- Needed: 3,000 a year of the hollow neck on which a pipette's lower end hangs and turns.
- Datum: the nut's face that carries it, up positive. The nut has a 12.3 mm hole and a 15.9 mm recess.
- Washers 12.8 x 15.6 mm, stack 1.5 mm high, press down with 42 N from a face at 3.5 mm.
- Bearing: 12 mm bore from 3.5 to 26 mm, then 11.4 mm up to a shoulder at 26.75 mm that may be touched only after 0.25 mm of lift.
- Lower frame: clamps a 12 mm round from -31.5 to -18.5 mm. Two keys, 8.6 mm apart, lie between -28.9 and -26.4 mm.
- Ejector collar: its 12.4 mm hole slides on the neck between -10.5 and -2.5 mm.
- Inside: a return spring, 7.8 mm outside, stands at -25 mm. An 8 mm magnet and cap travel above it; an 8 mm motor sleeve enters down to 22.5 mm. A 4.6 mm rod leaves below.
- Tip loading pushes up with 48 N.
- Autoclaved at 121 °C.

Steam at 121 °C and a running fit together point to glass-filled polypropylene, moulded first and turned where it runs.

The outside is 12 mm for the clamp, with a 15.6 x 2 mm flange between nut and washers. Above the flange the journal is turned to 11.95 mm, which leaves 0.05 mm of play. It runs up to 24.7 mm and steps down to an 11.2 mm end at 26.5 mm, 0.25 mm short of the shoulder. Journal, end and the flange's top are turned in one cut, so they are true to each other.

Two slots, 8.4 mm across and 2.6 mm high, take the frame's keys. They carry both turning and pull, so the clamp need not hold by friction alone.

The bore starts at 8.4 mm, close round the spring, and widens upwards by its draft. Its floor is the spring's seat, pierced 5 mm for the rod.

The part in CadQuery (millimetres):

```python
"""Stem. The journal above the flange is turned, and runs in the bearing's reamed bore.
z = 0 is the spring's seat, 25 mm below the nut's face; the height constants count from the pipette's nozzle ends, 118.5 mm below that face."""

import cadquery as cq

LEAST_DRAFT = 0.6
STEM, STEM_BORE, STEM_Y, STEM_FLOOR, STEM_TOP = 12, 8.4, 87, 93.5, 145
JOURNAL, STEM_END = STEM - 0.05, 11.2
FLAT_Y, FLAT_LONG, FLATS = 89.5, 2.6, 8.4
FLANGE = 15.6
FLANGE_Y = 118.5
FLANGE_TOP = 120.5
ROD = 4.6


def turned(*profile, start=0):
    """A solid of revolution about z from (diameter, height) corners; heights count from start."""
    points = [(d / 2, z - start) for d, z in profile]
    return cq.Workplane("XZ").polyline(points).close().revolve(360, (0, 0), (0, 1))


stock = 0

journal = [(JOURNAL, FLANGE_TOP), (JOURNAL, STEM_TOP - 1.8), (STEM_END, STEM_TOP - 1), (STEM_END, STEM_TOP)]
stem = turned((0, STEM_Y - 0.1), (STEM, STEM_Y), (STEM, FLANGE_Y), (FLANGE, FLANGE_Y), (FLANGE, FLANGE_TOP + stock),
              *[(d + 2 * stock, y + stock) for d, y in journal], (0, STEM_TOP + stock), start=STEM_FLOOR)

# two slots key it in the frame
slot_x = (FLATS / 2 + STEM) / 2
slots = (
    cq.Workplane("XY", origin=(0, 0, FLAT_Y - STEM_FLOOR))
    .pushPoints([(-slot_x, 0), (slot_x, 0)])
    .rect(STEM - FLATS / 2, 2 * STEM)
    .extrude(FLAT_LONG)
)
bore = cq.Workplane("XY").circle(STEM_BORE / 2).extrude(STEM_TOP + stock - STEM_FLOOR, taper=-LEAST_DRAFT)
rod_hole = (
    cq.Workplane("XY", origin=(0, 0, STEM_Y - 1 - STEM_FLOOR))
    .circle((ROD + 0.4) / 2)
    .extrude(STEM_FLOOR - STEM_Y + 1)
)

result = stem.cut(slots).cut(bore).cut(rod_hole)
```
